A robot's welded floor stand needs one of its two side members, 2,000 a year. From the robot's turning axis, with x to the rear and y toward this member, a 12 mm plate lies on top from x = −272 to 255. The plate's M12 screws come through at (±141.4, 141.4), and its 13 mm holes at (−233, 209) and (207, 209) must stay open below. Two 80 mm high beams butt against the inner side at y = 128, one 100 mm wide at x = −222 and one 80 mm wide at x = 215. Legs 80 mm square stand under (−232, 200) and (215, 200). A crash of the arm can press down with 22 kN, shared by the two screw points. The stand is used indoors and may reach no farther out than y = 275.

The member is a beam on two legs, loaded 74 to 91 mm inside them, with other tubes welded to its side and underside. A closed steel section suits all of that, so I saw it from 120 × 80 × 6 mm box section, 527 mm long, to end flush with the plate. The 80 mm height matches the cross beams.

With 11 kN at each screw point, the bending moment reaches about 960 N m. The section modulus is about 52,000 mm³ at the hole, which gives some 19 MPa, so strength is ample.

Four 13 mm holes go through the top wall only. Two clear the ends of the M12 screws and two continue the plate's open holes. A jig sets them from the sawn end. The rail is painted after welding, with the rest of the stand.

The model, in CadQuery:

```python
"""Far rail. x counts from the robot's turning axis; y and z count from the middle of the section, which lies 188 from that axis in y."""

import math
import cadquery as cq

RAIL_W, RAIL_WALL, RAIL_X, RAIL_GAP = 120, 6, (-272, 255), 256
RAIL_HOLES_X, RAIL_HOLE_Y, RAIL_HOLE_D = (-233, 207), 209, 13
TUBE = 80
BASE_PCD = 400

RAIL_Y = (RAIL_GAP + RAIL_W) / 2
BASE_BOLT = BASE_PCD / 2 * math.cos(math.radians(45))
BASE_BOLTS = [(x, BASE_BOLT) for x in (-BASE_BOLT, BASE_BOLT)]

spare_holes = [(x, RAIL_HOLE_Y) for x in RAIL_HOLES_X]

rail = (
    cq.Workplane("YZ", origin=(RAIL_X[0], 0, 0))
    .rect(RAIL_W, TUBE)
    .extrude(RAIL_X[1] - RAIL_X[0])
    .edges("|X")
    .fillet(RAIL_WALL)
)
bore = (
    cq.Workplane("YZ", origin=(RAIL_X[0], 0, 0))
    .rect(RAIL_W - 2 * RAIL_WALL, TUBE - 2 * RAIL_WALL)
    .extrude(RAIL_X[1] - RAIL_X[0])
)
holes = (
    cq.Workplane("XY", origin=(0, -RAIL_Y, TUBE / 2))
    .pushPoints(BASE_BOLTS + spare_holes)
    .circle(RAIL_HOLE_D / 2)
    .extrude(-(RAIL_WALL + 1))
)

result = rail.cut(bore).cut(holes)
```
